The user steers our workshop crane by a horizontal bar behind the mast, with one hand on each end. Design the bar itself.

At its middle it passes through a fixed sleeve, 29 mm bore and 80 mm long, and an upright M6 bolt through both keeps it in place. Each end takes a bought push-on grip for 28 mm tube, 130 mm long with a 3 mm closed end. The folded crane may be 1.0 m wide, and the bar is its widest part, so stay well inside that.

Allow for 400 N pushed forward on the middle of one grip only. The bar is handled daily with oily gloves. 2,000 a year.

The grips set the outside at 28 mm, which also slides in the 29 mm sleeve with 0.5 mm a side. What remains is wall, length and steel.

I choose 28 x 2 mm S355 tube, sawn square, drilled in a jig and powder coated. Cut to 794 mm, it is 800 mm over the grips. That sets the hands about 670 mm apart and keeps 200 mm inside the width limit.

The worst bending is where the bar leaves the sleeve, 40 mm from the middle: 400 N x 295 mm / 992 mm³ = 119 MPa, a third of the steel's yield.

The only feature is a 6.5 mm hole through both walls at the middle for the M6 bolt. It runs upright, so when the bar is pushed forward the hole lies on the neutral line and costs hardly any strength.

CAD program (CadQuery, mm):

```python
"""Push bar, centred on the origin; y points up on the crane."""

import cadquery as cq

BAR = {"d": 28, "wall": 2}
HOLE = {6: 6.5, 8: 8.5, 10: 11, 12: 12.5, 16: 16.5, 20: 20.5}  # for bolts and pins
BAR_L = 794


def tube(section, start, end):
    """Stock tube along x."""
    return (
        cq.Workplane("YZ", origin=(start, 0, 0))
        .circle(section["d"] / 2)
        .circle(section["d"] / 2 - section["wall"])
        .extrude(end - start)
    )


def cross_holes(d, *places):
    """Holes right through along y, at (x, z)."""
    return cq.Workplane("XZ").pushPoints(places).circle(d / 2).extrude(100, both=True)


result = tube(BAR, -BAR_L / 2, BAR_L / 2).cut(cross_holes(HOLE[6], (0, 0)))
```
